At each end of both rails of a robot track, a stop block with a buffer catches the carriage, and this piece ties that block to the beam. Measure x from the buffer's seat, positive toward the track's end. The stop block's sole runs from x = -24 to 25 and lies 16 mm above the beam; it has a tenon from x = 3 to 13, 4 deep and 100 long across the beam, and two M12 screws at x = -12, 32 each side of the middle.

The rail ends at x = -30, lies 12 above the beam and has M8 screws at x = -55 and -135. The beam is a steel tube 100 wide. There is room from x = -177 to 29. The buffer pushes outward with 25 kN, 75 above the sole. 240 a year.

25 kN has to reach the beam without shearing the screws, so a groove across the whole pad takes the tenon. It is 10.2 wide and 4.5 deep, with its play on the unloaded side, so the tenon bears at once. The pressure is 25,000 / (100 × 4) = 63 MPa, and the 12 mm of steel behind the groove sees 21 MPa in shear.

The push also tips the block about its outer edge. Each M12 then pulls with about 25 × 77 / 37 / 2 = 26 kN, which is why the pad is S355 and threaded through its full 16 mm.

It is a flat bar as wide as the beam, welded over both walls, then faced, grooved and tapped. The part under the rail steps down to 12 and carries its last two M8. At 198 long, it leaves 4 to the room's inner limit.

The part in FreeCAD (millimetres):

```python
"""Stop pad. Its groove takes a buffer's blow from the stop's tenon into both webs of the beam; the rail ends on it."""

import FreeCAD as App
import Part
from FreeCAD import Vector

LEAD_IN = 0.5
BEAM_W = 100
STROKE = 2000
OVERRUN = 50
RAIL_PITCH = 80
RAIL_SCREW_XS = [RAIL_PITCH * (k - 16.5) for k in range(34)]
PAD_H = 16
PAD_SEAT = 12
BLOCK_L = 510
BUFFER_L = 70
STOP_T = 25
STOP_TOE = 24
STOP_SCREW, STOP_PAD_L = (-12, 32), 198
TENON_XS, TENON_H, TENON_PLAY = (3, 13), 4, 0.2  # across the stop's sole
STOP_DX = (STROKE + BLOCK_L) / 2 + OVERRUN + BUFFER_L
DOWN = Vector(0, 0, -1)
SIDES = (-1, 1)


def pair(pitch):
    return (-pitch / 2, pitch / 2)


def at_z(spots, z):
    return [(x, y, z) for x, y in spots]


def both_sides(spots):
    return [(x, side * y) for side in SIDES for x, y in spots]


def block(xs, ys, zs):
    size = [abs(b - a) for a, b in (xs, ys, zs)]
    return Part.makeBox(*size, Vector(min(xs), min(ys), min(zs)))


def drill(part, *patterns):
    """Cuts hole patterns into the part that is being built."""
    for spots, along, d, depth in patterns:
        for spot in spots:
            part = part.cut(Part.makeCylinder(d / 2, depth, Vector(*spot), along))
    return part


# tapped holes: mouths, the way they run, diameter, depth
STOP_PAD_HOLES = [(at_z(both_sides([STOP_SCREW]), PAD_H), DOWN, 12, PAD_H),
                  ([(x - STOP_DX, 0, PAD_SEAT) for x in RAIL_SCREW_XS[-2:]], DOWN, 8, PAD_SEAT)]
GROOVE_XS, GROOVE_DEEP = (TENON_XS[0] - TENON_PLAY, TENON_XS[1]), TENON_H + LEAD_IN

pad = block((STOP_T - STOP_PAD_L, STOP_T), pair(BEAM_W), (0, PAD_SEAT))
pad = pad.fuse(block((-STOP_TOE, STOP_T), pair(BEAM_W), (0, PAD_H))).removeSplitter()
pad = pad.cut(block(GROOVE_XS, pair(BEAM_W), (PAD_H - GROOVE_DEEP, PAD_H)))
pad = drill(pad, *STOP_PAD_HOLES)

result = pad.removeSplitter()
Part.show(result)
```
